Design the cover for the terminal box of a 460 V pump motor. It keeps fingers off live studs and, with a gasket, keeps coolant splashes out to IP54.

The datum is the plane where the cover lands: four metal stops, 6.4 mm across, at (±35, ±35) mm from the box's centre. Each has an M4 thread 11 mm deep. Round them lies a rubber gasket, flush with the datum once squeezed, on a box rim 83 mm square with 7 mm corners. The rim's walls are at least 3 mm wide, and solid posts fill its corners from 30.5 mm off the centre lines outward.

Use the M4 x 16 pan-head screws we stock, with 8 mm toothed washers. These must also earth the cover to the box, through any coating. Leads come to within about 4 mm below the datum, so extra depth over them is welcome. Plan for 8,000 a year.

A flat face all round the rim is what this cover needs, with metal contact at four points. I die cast it in A380, which is light, and which conducts to earth if it is touched by a live wire.

It is 9 mm high and hollowed to a 2.5 mm top and walls of about 3.5 mm. That saves metal and adds 6.5 mm of room over the leads. The hollow leaves the corners solid, where the cover lands on the stops.

The edge is 84 mm square, 0.5 mm past the box on each side. The screws allow 0.25 mm of shift, so the gasket's outer edge is always covered.

Each screw head sits in a recess at 6.5 mm height. With the 0.5 mm washer, a 16 mm screw then reaches 9 mm into the thread. The recess is 8.6 mm across at its floor, enough for the toothed washer, which cuts through the paint. The holes taper from 5.2 mm below to 4.5 mm at the seat and the recesses widen upward, so both leave the die without drilling.

The part in build123d (millimetres):

```python
"""Lid."""

from build123d import *

BOX_W = 83
BOX_CORNER = 7
WALL = 2.5
LID_H = 9
LID_SCREWS, LID_SEAT = 70, 6.5
GLAND_Y = 19
GLAND_SEAT = 28
UP = (Align.CENTER, Align.CENTER, Align.MIN)
CUT = Mode.SUBTRACT


def lid_screws():
    return GridLocations(LID_SCREWS, LID_SCREWS, 2, 2)


def box_opening(gland_pad=False, inset=0):
    """The room between the walls and the four corner posts."""
    walls, posts = BOX_W - 6 - 2 * inset, LID_SCREWS - 9 - 2 * inset
    with BuildSketch() as s:
        with PolarLocations(0, 2, 0, 180):
            Rectangle(walls, posts)
        if gland_pad:
            with Locations((-BOX_W / 2, GLAND_Y)):
                Rectangle(12, GLAND_SEAT, mode=CUT)
        fillet(s.vertices(), 1.4)
    return s.sketch


with BuildPart() as p:
    with BuildSketch():
        RectangleRounded(BOX_W + 1, BOX_W + 1, BOX_CORNER)
    extrude(amount=LID_H, taper=2)
    fillet(p.edges().group_by(Axis.Z)[-1], 1.5)
    extrude(Pos(Z=LID_H - WALL) * box_opening(inset=0.3), WALL - LID_H, taper=-3, mode=CUT)
    fillet(p.edges(Select.LAST).group_by(Axis.Z)[-1], 0.8)
    with Locations((0, 0, LID_SEAT)), lid_screws():
        Cone(4.3, 4.5, LID_H - LID_SEAT, align=UP, mode=CUT)
    with lid_screws():
        Cone(2.6, 2.25, LID_SEAT, align=UP, mode=CUT)

result = p.part
```
